An overload clutch drives its dial table through this flange, 200 a year, with up to 1,300 N m, 12 kN each of weight and side load, and under 45 arc seconds of lost motion. Heights are from the indexer's face: the table seats at 37 mm on a 335 h7 pilot 6 mm high, with eight M12 screws on 365 mm, the first at 22.5 degrees; 10 mm balls on 244 mm at 27 mm carry the flange, bear at 45 degrees and need grease from the rim; nine 22 mm balls on 292 mm, at 0, 45, 100, 120, 170, 210, 255, 280 and 345 degrees, pass the torque while their centres rise from 24.5 to 30 mm. A 320 mm plate rests on those balls at 35.5 mm, with a 330 mm brim from 43.5 mm up, and the hub below reaches 19 mm inside 322 mm diameter and 16.5 mm out to 328 mm; dust is light.

One piece has to be race, ball guide and table seat, so I turn it from a 20MnCr5 ring, case it and grind it. The worst torque puts 1,300/0.146/9 = 1 kN on each ball hole, and the cased wall takes it.

The holes are 22.02 mm, which allows 0.02/146 rad or 28 arc seconds. They go through a 15.5 mm web, deep enough to hold the balls' equators over the whole rise. A 322 mm recess takes the plate and leaves its floor 0.5 mm below it, so the plate rests on the balls alone.

The rim is 395 mm across and 20 mm thick. It reaches down round the hub's track with 1 mm of radial gap, which makes a simple labyrinth against dust. A round relief at the pilot's foot lets the wheel grind both faces. From a 10 mm nipple hole in the rim, a 4 mm way runs between the ball holes to the race.

The part in CadQuery (millimetres):

```python
"""Flange."""

import math

import cadquery as cq

EDGE, BREAK, ROOT = 1, 0.5, 0.8  # chamfers, and the radius of inside corners
GAP = 0.5  # between rings that turn on each other
OSCULATION = 0.52  # race radius over ball diameter
TRACK_D, TRACK_Z = 322, 19
FLANGE_D, FLANGE_T, TABLE_Z = 395, 20, 37
PILOT_D, PILOT_H = 335, 6
TABLE_CIRCLE, TABLE_HOLES, TABLE_THREAD, TABLE_ANGLE = 365, 8, 12, 22.5
FLANGE_Z, PILOT_TOP = TABLE_Z - FLANGE_T, TABLE_Z + PILOT_H
SKIRT_D = TRACK_D + 2  # the rim reaches down round the hub's track as a labyrinth
NEST_D = 322  # recess for the torque plate
GREASE_ANGLE = TABLE_ANGLE + 60
NIPPLE_D = 10
NIPPLE_L = 12
GREASE_WAY = 4
MAIN_CIRCLE = 244
MAIN_BALL = 10
MAIN_Z = TABLE_Z - FLANGE_T / 2
FLANGE_BORE = MAIN_CIRCLE + 3
DETENT_CIRCLE, DETENT_BALL = 292, 22
DETENT_ANGLES = (0, 45, 100, 120, 170, 210, 255, 280, 345)
DETENT_HOLE = DETENT_BALL + 0.02  # cut to match the gauged pockets of its own hub: 28 arc seconds of backlash at most
STROKE = 5.5
DETENT_Z = TRACK_Z - STROKE + DETENT_BALL / 2
PLATE_Z = DETENT_Z + DETENT_BALL / 2
NEST_Z = PLATE_Z - GAP


def polar(radius, angle):
    a = math.radians(angle)
    return radius * math.cos(a), radius * math.sin(a)


DETENT_PLACES = [polar(DETENT_CIRCLE / 2, a) for a in DETENT_ANGLES]
NIPPLE_PLACE = cq.Plane(
    origin=(*polar(FLANGE_D / 2, GREASE_ANGLE), MAIN_Z),
    xDir=(0, 0, -1),
    normal=(*polar(1, GREASE_ANGLE), 0),
)


def flange_section():
    """The half section: x is the radius, y the height."""
    bore, skirt, nest = FLANGE_BORE / 2, SKIRT_D / 2, NEST_D / 2
    pilot, rim = PILOT_D / 2, FLANGE_D / 2
    low = TRACK_Z + GAP

    # a ball groove of one arc for each direction in which the ball bears
    race_r = OSCULATION * MAIN_BALL
    shift = (OSCULATION - 0.5) * MAIN_BALL * math.sqrt(0.5)
    contact = MAIN_BALL / 2 * math.sqrt(0.5)
    race_x = MAIN_CIRCLE / 2
    lip = math.sqrt(race_r**2 - (bore - race_x + shift) ** 2) - shift
    bottom = race_x - shift + math.sqrt(race_r**2 - shift**2)

    return (
        cq.Workplane("XZ")
        .moveTo(bore, low)
        .lineTo(skirt - ROOT, low)
        .tangentArcPoint((skirt, low - ROOT), relative=False)
        .lineTo(skirt, FLANGE_Z)
        .lineTo(rim - EDGE, FLANGE_Z)
        .lineTo(rim, FLANGE_Z + EDGE)
        .lineTo(rim, TABLE_Z - EDGE)
        .lineTo(rim - EDGE, TABLE_Z)
        .lineTo(pilot, TABLE_Z)
        # grinding relief at the pilot's foot
        .threePointArc((pilot - ROOT, TABLE_Z + ROOT), (pilot, TABLE_Z + 2 * ROOT))
        .lineTo(pilot, PILOT_TOP - BREAK)
        .lineTo(pilot - BREAK, PILOT_TOP)
        .lineTo(nest + BREAK, PILOT_TOP)
        .lineTo(nest, PILOT_TOP - BREAK)
        .lineTo(nest, NEST_Z + ROOT)
        .tangentArcPoint((nest - ROOT, NEST_Z), relative=False)
        .lineTo(bore + BREAK, NEST_Z)
        .lineTo(bore, NEST_Z - BREAK)
        .lineTo(bore, MAIN_Z + lip)
        .threePointArc((race_x + contact, MAIN_Z + contact), (bottom, MAIN_Z))
        .threePointArc((race_x + contact, MAIN_Z - contact), (bore, MAIN_Z - lip))
        .close()
    )


flange = flange_section().revolve(360, (0, 0, 0), (0, 1, 0))
flange = (
    flange.copyWorkplane(cq.Workplane("XY", origin=(0, 0, TABLE_Z)))
    .polarArray(TABLE_CIRCLE / 2, TABLE_ANGLE, 360, TABLE_HOLES)
    .cskHole(TABLE_THREAD, TABLE_THREAD + 2 * BREAK, 90)
)
flange = (
    flange.copyWorkplane(cq.Workplane("XY", origin=(0, 0, NEST_Z)))
    .pushPoints(DETENT_PLACES)
    .cskHole(DETENT_HOLE, DETENT_BALL + 2 * BREAK, 90)
)
flange = (
    flange.copyWorkplane(cq.Workplane(NIPPLE_PLACE))
    .pushPoints([(0, 0)])
    .cskHole(NIPPLE_D, NIPPLE_D + 2 * BREAK, 90, NIPPLE_L)
    .pushPoints([(0, 0)])
    .hole(GREASE_WAY, (FLANGE_D - MAIN_CIRCLE) / 2)
)

result = flange
```
